As an artificial thumb closes through 33°, its end joint has to turn back so that the pad keeps facing the fingers. A link does this, from a fixed bracket at the root to the thumb's tip. From the root pivot with the thumb open, z along the thumb and y to its back, the link's 2 mm pins lie at (-7.3, -3.1) and (-12, 87.1). The bracket's slot is 2.7 mm wide and holds its pin fast; the tip turns on the other pin. A motor and its block fill the thumb's inside, forward to y = -9.0 at z = 43 and y = -10.9 from z = 49 to 56, while the front skin lies at y = -16 near z = 44 and falls back to y = -13.2 at z = 70 and y = -12.5 at z = 81. A 20 N press on the pad pulls the link with up to 38 N. It is exposed to sweat and handling; 300 a year.

A straight bar between the pins would pass y = -9.7 at mid-length and run into the motor and its block. The link therefore has a knee at (-14, 43), about 4.3 mm outside the straight line. At the knee its outer edge still stays just inside the front skin. Toward the tip it doesn't: with the thumb open it stands 1.2 mm proud at z = 70 and 1.4 mm at z = 81, where hands and held things touch it. The laser-cut edges must therefore be tumbled round before the link is passivated.

The knee turns the pull into bending: 38 N x 4.3 mm = 163 N mm. On a bar 3.2 mm wide and 2.5 mm thick that gives about 38 MPa, and the direct pull adds 5 MPa. Stainless 304 takes this easily and survives sweat uncoated. I cut the outline by laser from 2.5 mm sheet, so the knee costs nothing extra, and passivate it.

The thickness leaves 0.1 mm on each side in the bracket's slot. The ends widen to eyes of 2.5 mm radius, for 1.5 mm of metal round each hole. The root hole is reamed to 2.03 mm and turns on its fixed pin. The tip hole is reamed to 1.98 mm and grips its pin, so that the tip turns on it.

The model, in CadQuery:

```python
"""Thumb link."""

import math
import cadquery as cq

PIN_TIGHT = 1.98
PIN_FREE = 2.03
LINK_SHEET = 2.5
BREAK = 0.3  # lead-in chamfers
THUMB_BASE = (17, 16)
THUMB_LEAN = 36.5
THUMB_LENGTH = 86
TIP_BEND = 27
HORN = (9.3, 17.8)
THUMB_LINK_KNEE, THUMB_LINK_BAR, THUMB_LINK_EYE = (-14, 43), 3.2, 2.5
TIP_PIN = (-10.2, 6.4)


def yz(point):
    return cq.Location((0, *point))


def position(place):
    """y and z of a place."""
    return place.toTuple()[0][1:]


# the thumb's frame on the swing, and the tip's frame on the thumb
THUMB_FRAME = yz(THUMB_BASE) * cq.Location((0, 0, 0), (1, 0, 0), -THUMB_LEAN)
TIP_FRAME = cq.Location((0, 0, THUMB_LENGTH), (1, 0, 0), TIP_BEND)
THUMB_LINK_ENDS = position(THUMB_FRAME.inverse * yz(HORN)), position(TIP_FRAME * yz(TIP_PIN))


def bar(a, b, width):
    """A round-ended bar from a to b."""
    middle = ((a[0] + b[0]) / 2, (a[1] + b[1]) / 2)
    angle = math.degrees(math.atan2(b[1] - a[1], b[0] - a[0]))
    return (
        cq.Workplane("YZ")
        .pushPoints([middle])
        .slot2D(math.dist(a, b) + width, width, angle)
        .extrude(LINK_SHEET / 2, both=True)
    )


def is_neck(edge, end, toward):
    """Whether an edge is where the bar runs into the eye at its end."""
    at = edge.Center().toTuple()[1:]
    return (
        abs(math.dist(at, end) - THUMB_LINK_EYE) < 1e-3
        and math.dist(at, toward) < math.dist(end, toward) - 1
    )


start, finish = THUMB_LINK_ENDS

link = (
    bar(start, THUMB_LINK_KNEE, THUMB_LINK_BAR)
    .union(bar(THUMB_LINK_KNEE, finish, THUMB_LINK_BAR))
    .union(
        cq.Workplane("YZ")
        .pushPoints([start, finish])
        .circle(THUMB_LINK_EYE)
        .extrude(LINK_SHEET / 2, both=True)
    )
)
link = (
    link.edges("|X")
    .filter(lambda e: any(is_neck(e, end, THUMB_LINK_KNEE) for end in THUMB_LINK_ENDS))
    .fillet(2)
)

# the dowel pin goes in from the chamfered side, until it meets the press's anvil
result = (
    link.copyWorkplane(cq.Workplane("YZ", origin=(LINK_SHEET / 2, 0, 0)))
    .pushPoints([start])
    .hole(PIN_FREE)
    .copyWorkplane(cq.Workplane("YZ", origin=(LINK_SHEET / 2, 0, 0)))
    .pushPoints([finish])
    .cskHole(PIN_TIGHT, PIN_TIGHT + 2 * BREAK, 90)
)
```
